Please design the rear cover that closes a servo motor's encoder room. All positions are from the rear face of the housing it sits on, and from the shaft's axis.

The housing's end is a cross 79.1 across with arms 51 wide, on a circle of 78.9 that fills the corners between them. A rubber gasket, 0.8 thick when squeezed, lies between. Four M3 screws on an 84 circle at 60° pass through brass sleeves, 4 across and 14 long, which stand on the housing and take the clamping force. Board, connectors and leads reach 19 back, 33 to the sides and 34 above the axis.

On top sits a cable socket, bonded on: its foot is 17.5 × 17, centred 12 back and 14.5 to one side, with its underside 40.2 above the axis. A locating nose of 12.7 × 7.7 reaches 2 down, and five leads pass through it.

The air inside can reach 90 °C; outside, water jets. 20,000 a year.

The cover is a thin box with a window and no structural load, because the sleeves carry the screws' force. I mould it in glass-filled, flame-retardant PBT, which stands 90 °C.

Its outline continues the housing's, 79.1 across at the rim, and narrows by 0.6° so that it leaves the mould. Walls and end are 2.2 thick. The inside ends 19.8 behind the housing, 0.8 clear of the leads.

At each screw the corner is notched 8 deep, which puts the head's seat level with the end of the 14 mm sleeve. Below the seat the corner is solid round a 4.15 mm hole that tapers open.

The socket stands on a flat pedestal at 40.2, so its glue joint is level although the side is drafted. The 13 × 8 window takes the nose with 0.3 play. A slide forms pedestal and window. The rear edge is rounded 1 mm.

The part in FreeCAD (millimetres):

```python
"""Encoder cover.

z = 0 is the cover's rim, 0.8 behind the housing's rear face, and z runs to the rear; the shaft's axis is x = y = 0.
Seen from the rear, y is up and x runs to the right. BODY_L and SOCKET_Z count from the motor's mounting face, 138 in front of the housing's rear face.
"""

import FreeCAD as App
import Part
from FreeCAD import Vector
from math import atan2, cos, degrees, radians, sin, sqrt, tan

SIDE, ARM, ARM_R, ROOT_R = 80, 52, 2.5, 4  # the motor body's full section: a cross on a circle, which leaves room at its corners for the screws that mount the motor
NECK_END, FRAME_L, BAND_L, PLATE_L, HOUSING_L, BODY_L = 15, 62, 8.5, 8.5, 44, 160
SCREW_PCD = 84
COVER_ANGLE = 60
NOTCH_R = 4
COVER_NOTCH = 8
DRAFT = 0.6
LIMITER_D = 4
GASKET_GAP = 0.8
COVER_INSET = 0.45
COVER_WALL = 2.2
COVER_EDGE_R = 1
SOCKET_X, SOCKET_Z, PEDESTAL, PEDESTAL_TOP, PEDESTAL_WINDOW = -14.5, 150, (17.5, 17), 40.2, (13, 8)
BAND_Z = NECK_END + FRAME_L
PLATE_Z = BAND_Z + BAND_L
HOUSING_Z = PLATE_Z + PLATE_L
HOUSING_END = HOUSING_Z + HOUSING_L
COVER_Z = HOUSING_END + GASKET_GAP
COVER_L = BODY_L - COVER_Z


def polar(radius, angle):
    return radius * cos(radians(angle)), radius * sin(radians(angle))


def circle_of(pcd, count, start):
    return [polar(pcd / 2, start + k * 360 / count) for k in range(count)]


COVER_HOLES = circle_of(SCREW_PCD, 4, COVER_ANGLE)


def line(a, b):
    return Part.LineSegment(a, b).toShape()


def arc(a, b, c):
    return Part.Arc(a, b, c).toShape()


def outline(z=0, inset=0, narrowing=0):
    """The body's cross-section."""
    side = SIDE / 2 - inset - narrowing
    arm = ARM / 2 - inset - narrowing
    arm_r = max(ARM_R - inset, 0.8) - narrowing
    root_r = ROOT_R + inset + narrowing
    circle_r = side - 0.1
    root_y = arm + root_r
    root_x = sqrt((circle_r + root_r) ** 2 - root_y ** 2)
    root_angle = degrees(atan2(root_y, root_x))
    corner_dx, corner_dy = polar(arm_r, 45)
    root_dx, root_dy = polar(root_r, (root_angle - 270) / 2)

    # from the arm's outer face to the circle, then the same way back on the next arm
    half = [
        (side, arm - arm_r),
        (side - arm_r + corner_dx, arm - arm_r + corner_dy),
        (side - arm_r, arm),
        (root_x, arm),
        (root_x + root_dx, root_y + root_dy),
        polar(circle_r, root_angle),
    ]
    points = [(side, arm_r - arm)] + half + [polar(circle_r, 45)] + [(y, x) for x, y in reversed(half)]
    edges = []
    for k in range(4):
        turn = App.Rotation(Vector(0, 0, 1), 90 * k)
        p = [turn.multVec(Vector(x, y, z)) for x, y in points]
        edges += [
            line(p[0], p[1]),
            arc(p[1], p[2], p[3]),
            line(p[3], p[4]),
            arc(p[4], p[5], p[6]),
            arc(p[6], p[7], p[8]),
            arc(p[8], p[9], p[10]),
            line(p[10], p[11]),
            arc(p[11], p[12], p[13]),
        ]
    return Part.Wire(edges)


def drafted(z, length, angle, inset=0):
    """A length of body that narrows toward the rear."""
    narrowing = length * tan(radians(angle))
    return Part.makeLoft([outline(z, inset), outline(z + length, inset, narrowing)], True, True)


def fillet_end(body, z, radius):
    return body.makeFillet(radius, [e for e in body.Edges if e.CenterOfMass.z > z - 0.01])


def rounded_rectangle(width, length, radius, z=0):
    x, y = width / 2, length / 2
    d = radius * (1 - cos(radians(45)))
    p = [Vector(px, py, z) for px, py in (
        (x, radius - y), (x, y - radius), (x - d, y - d),
        (x - radius, y), (radius - x, y), (d - x, y - d),
        (-x, y - radius), (-x, radius - y), (d - x, d - y),
        (radius - x, -y), (x - radius, -y), (x - d, d - y),
    )]
    edges = []
    for k in range(0, 12, 3):
        edges += [line(p[k], p[k + 1]), arc(p[k + 1], p[k + 2], p[(k + 3) % 12])]
    return Part.Wire(edges)


def tapered(width, length, radius, height, taper):
    """A rounded block on z = 0 that narrows upward, or widens if taper is negative."""
    d = height * tan(radians(taper))
    return Part.makeLoft([
        rounded_rectangle(width, length, radius),
        rounded_rectangle(width - 2 * d, length - 2 * d, radius - d, height),
    ], True, True)


def notches(z, holes, radius, height, taper):
    """Room for screw heads, open to the two outer faces of each arm's corner."""
    reach = 20
    block = tapered(reach, reach, radius, height, taper)
    return [
        block.translated(Vector(x + (reach / 2 - radius) * x / abs(x), y + (reach / 2 - radius) * y / abs(y), z))
        for x, y in holes
    ]


def pedestal_plane(y):
    """Looks down on the cover's top, at the socket."""
    return App.Placement(Vector(SOCKET_X, y, SOCKET_Z - COVER_Z), App.Rotation(Vector(1, 0, 0), 90))


def cover_room():
    seat = COVER_L - COVER_NOTCH
    room = drafted(0, COVER_L - COVER_WALL, DRAFT, COVER_INSET + COVER_WALL)
    room = fillet_end(room, COVER_L - COVER_WALL, 0.5)
    room = room.cut(notches(seat - COVER_WALL, COVER_HOLES, NOTCH_R + COVER_WALL, COVER_NOTCH, -DRAFT))
    room = room.cut(notches(0, COVER_HOLES, NOTCH_R, seat, -DRAFT))
    return room.removeSplitter()


seat = COVER_L - COVER_NOTCH
cover = drafted(0, COVER_L, DRAFT, COVER_INSET)
cover = fillet_end(cover, COVER_L, COVER_EDGE_R)

pedestal = Part.Face(rounded_rectangle(*PEDESTAL, 2)).extrude(Vector(0, 0, PEDESTAL_TOP - SIDE / 2 + 1.5))
pedestal.Placement = pedestal_plane(PEDESTAL_TOP)
cover = cover.fuse(pedestal).removeSplitter()

cover = cover.cut(notches(seat, COVER_HOLES, NOTCH_R, COVER_NOTCH, -1))
cover = cover.cut(cover_room())

hole_r = (LIMITER_D + 0.15) / 2
cover = cover.cut([
    Part.makeCone(hole_r + seat * tan(radians(DRAFT)), hole_r, seat, Vector(x, y, 0))
    for x, y in COVER_HOLES
])

window = tapered(*PEDESTAL_WINDOW, 1, 4, DRAFT)
window.Placement = pedestal_plane(PEDESTAL_TOP)
cover = cover.cut(window)

result = cover.removeSplitter()
Part.show(result)
```
